- Closes the rear of the hollow lower leg of a loader's left lifting arm, between two 8 mm side plates.
- Datum: lower pin axis. Points are (behind, above) in mm.
- Rear edges of both plates: (32, -72), (113, 53), (311, 161), (631, 716), (831, 854), rounded 100, 150 and 120 at the middle three.
- Space between the plates: 140 mm at the top. Along the leg, which leans 64° from level, it narrows evenly from 792 to 392 mm above the pin, then stays 80.
- Keep clear of an 80 mm sleeve on the pin, a 102 mm cross tube at (226, 212), and the upper arm's lower edge at (716, 818).
- Bending: 17 kNm at 860 mm up the leg from the pin, falling to zero at the pin. The front wall is 300 mm away at the top, 270 where the leg is narrow.
- Mud, stones, welding on both edges.
- 150 a year.

The wall works as a flange of the box, and its edges must meet both side plates for welding. I cut one strip from 6 mm S355 with the taper already in its outline, then bend it three times. Separate straight pieces would put cross welds in the flange.

It follows the plates' rear edges, with its outer face about 2 mm inside them, and nearly 4 mm at the lower end. The inside bend radii are 102, 142 and 122 mm. Its width is the space between the plates, 140 mm tapering to 80.

If the strip took all the bending, 17 kNm over 300 mm would be 57 kN. On 140 × 6 mm that is 68 MPa. Where the leg becomes narrow, the moment is down to about 7.8 kNm, and 80 × 6 mm sees 60 MPa. Even if one arm took both arms' load, S355 would have plenty in hand.

The strip ends about 25 mm short of the pin's sleeve and below the upper arm.

The model, in CadQuery:

```python
"""Left leg back.

Points of the side view are (y, z), with y to the rear and z up; the lower pin's axis lies at (-1331, 384).
x runs across, from the machine's centre plane; the strip starts at x = 445.
"""

import math
import cadquery as cq

BOOM_OUT = 585
BOOM_T = 6
KNEE, TOE = (-1041, 1124), (-1426, 334)  # ends of the leg's front edge
LEG_BACK = [(-1263, 380), (-1221, 441, 102), (-1023.5, 549, 142), (-704, 1103.5, 122), (-615, 1165)]
LEG_IN, LEG_T, LEG_TAPER, LEG_NARROW = 437, 8, 400, 60  # the leg narrows below the knee, to pass the track


def outline(plane, points):
    """A closed wire through the points, with its corners rounded; the first corner is sharp."""
    wire = cq.Workplane(plane).moveTo(*points[0][:2])
    for before, point, after in zip(points, points[1:], [*points[2:], points[0]]):
        p, r = cq.Vector(*point[:2]), point[2] if len(point) > 2 else 0
        if not r:
            wire = wire.lineTo(p.x, p.y)
            continue
        a, b = (cq.Vector(*before[:2]) - p).normalized(), (cq.Vector(*after[:2]) - p).normalized()
        half = a.getAngle(b) / 2
        reach = r / math.tan(half)
        start, end = p + a * reach, p + b * reach
        middle = p + (a + b).normalized() * (r / math.sin(half) - r)
        wire = wire.lineTo(start.x, start.y).threePointArc((middle.x, middle.y), (end.x, end.y))
    return wire.close()


def shifted(path, by):
    """The path moved to its left; each corner keeps its centre."""
    ways = [(cq.Vector(*q[:2]) - cq.Vector(*p[:2])).normalized() for p, q in zip(path, path[1:])]
    moved = []
    for point, a, b in zip(path, [ways[0], *ways], [*ways, ways[-1]]):
        p = cq.Vector(*point[:2]) + cq.Vector(-a.y - b.y, a.x + b.x) * (by / (1 + a.dot(b)))
        moved.append((p.x, p.y, point[2] - by * math.copysign(1, a.cross(b).z) if len(point) > 2 else 0))
    return moved


def middle_line(path, t):
    """The middle line of a bent sheet, from the inside radius at each bend."""
    return [(*p[:2], p[2] + t / 2) if len(p) > 2 else p for p in path]


def joggle(x, step, stations, t):
    """The middle line of a side plate whose inner face steps in from x between two stations."""
    return [(x + t / 2, -1200), (x + t / 2, stations[0], 2.5 * t), (x + t / 2 - step, stations[1], 2.5 * t), (x + t / 2 - step, 1200)]


# The plane of the leg's front edge: x across, y from the knee to the toe
LEG_PLANE = cq.Plane((0, *KNEE), (1, 0, 0), (0, KNEE[1] - TOE[1], TOE[0] - KNEE[0]))
LEG_JOGGLE = joggle(BOOM_OUT, LEG_NARROW, (0, LEG_TAPER), LEG_T)

# The bent strip
back = middle_line(LEG_BACK, BOOM_T)
section = shifted(back, BOOM_T / 2) + shifted(back, -BOOM_T / 2)[::-1]
strip = outline(cq.Plane.named("YZ", (LEG_IN + LEG_T, 0, 0)), section).extrude(200)

# All that lies outside the stepped plate's inner face
inner = shifted(middle_line(LEG_JOGGLE, LEG_T), LEG_T / 2)
outside = outline(LEG_PLANE, [*inner, (900, 1200), (900, -1200)]).extrude(1200, both=True)

result = strip.cut(outside)
```
